A camera rides beside a robot's tool in a plastic pod, and people also grab that pod to lead the arm. We need the part inside that takes both. Measure outward from the upright mounting face, and up from the pod's parting plane. The face has four holes for M4 screws, threaded further in, 12 mm to each side of the middle, at heights of 10.5 and 25.5 mm, and a 13 mm cable hole at 18 mm. The 60 g camera hangs below the parting plane, its cable 23 mm out and its two M3 threads 31 mm out, 11 mm to each side. Two M4 posts that hold the pod stand 44 mm out, 12 mm to each side. Allow for a 150 N pull at the pod's lower end, 61 mm below the plane. The pod leaves 53 mm outward and 44 mm upward. 1,500 a year.

An upright face and a level row of fixings make an angle, so I saw 36 mm lengths from a 50 × 30 × 5 mm angle section in 6061-T6 and only drill them. Bent sheet would need an inside radius just where the lower screw heads sit.

The short leg takes the four M4 screws and the cable hole. The long one carries the camera's two screws and the pod's two posts, with a second 13 mm hole over the camera for its leads.

That hole makes the weakest section. An outward pull of 150 N at the pod's end, 63.5 mm from the middle of the plate, bends it with 9.5 N m. Across the remaining 23 mm of width, 5 mm thick, that gives about 100 MPa, well under half the alloy's yield. The pull thus goes through metal to the arm, and the plastic shells only pass it to the posts.

The model, in CadQuery:

```python
"""Camera bracket. A length of extruded angle inside the pod, by which the arm is also led.

x points outward, with the mounting face at x = 48; z points up, with the pod's parting plane at z = -35.
"""

import cadquery as cq

CLEAR = {2: 2.4, 3: 3.4, 4: 4.5, 5: 5.5, 6: 6.6, 10: 11}
END_L = 35
POD_SEAM = -END_L
NECK_W = 36
NECK_X = 48
NECK_SCREWS = 12
NECK_ROWS = 7.5
NECK_Z = -17
NECK_BORE = 13
BRACKET_L = 50
BRACKET_H = 30
BRACKET_T = 5
POD_POSTS = [(92, 12), (92, -12)]
CAMERA_X = 71
CAMERA_SCREWS = 11

corner = (False, True, False)
seam = cq.Workplane("XY", origin=(0, 0, POD_SEAM))
neck = cq.Workplane("YZ", origin=(NECK_X, 0, NECK_Z))

bracket = (
    cq.Workplane("XY")
    .box(BRACKET_L, NECK_W, BRACKET_T, centered=corner)
    .union(cq.Workplane("XY").box(BRACKET_T, NECK_W, BRACKET_H, centered=corner))
    .translate((NECK_X, 0, POD_SEAM))
)
bracket = (
    bracket.copyWorkplane(neck)
    .pushPoints([(0, 0)])
    .circle(NECK_BORE / 2)
    .cutBlind(BRACKET_T)
    .rarray(2 * NECK_SCREWS, 2 * NECK_ROWS, 2, 2)
    .circle(CLEAR[4] / 2)
    .cutBlind(BRACKET_T)
)
bracket = (
    bracket.copyWorkplane(seam)
    .pushPoints(POD_POSTS)
    .circle(CLEAR[4] / 2)
    .cutBlind(BRACKET_T)
    .pushPoints([(CAMERA_X + 8, side * CAMERA_SCREWS) for side in (1, -1)])
    .circle(CLEAR[3] / 2)
    .cutBlind(BRACKET_T)
    .pushPoints([(CAMERA_X, 0)])
    .circle(NECK_BORE / 2)
    .cutBlind(BRACKET_T)
)

result = bracket
```
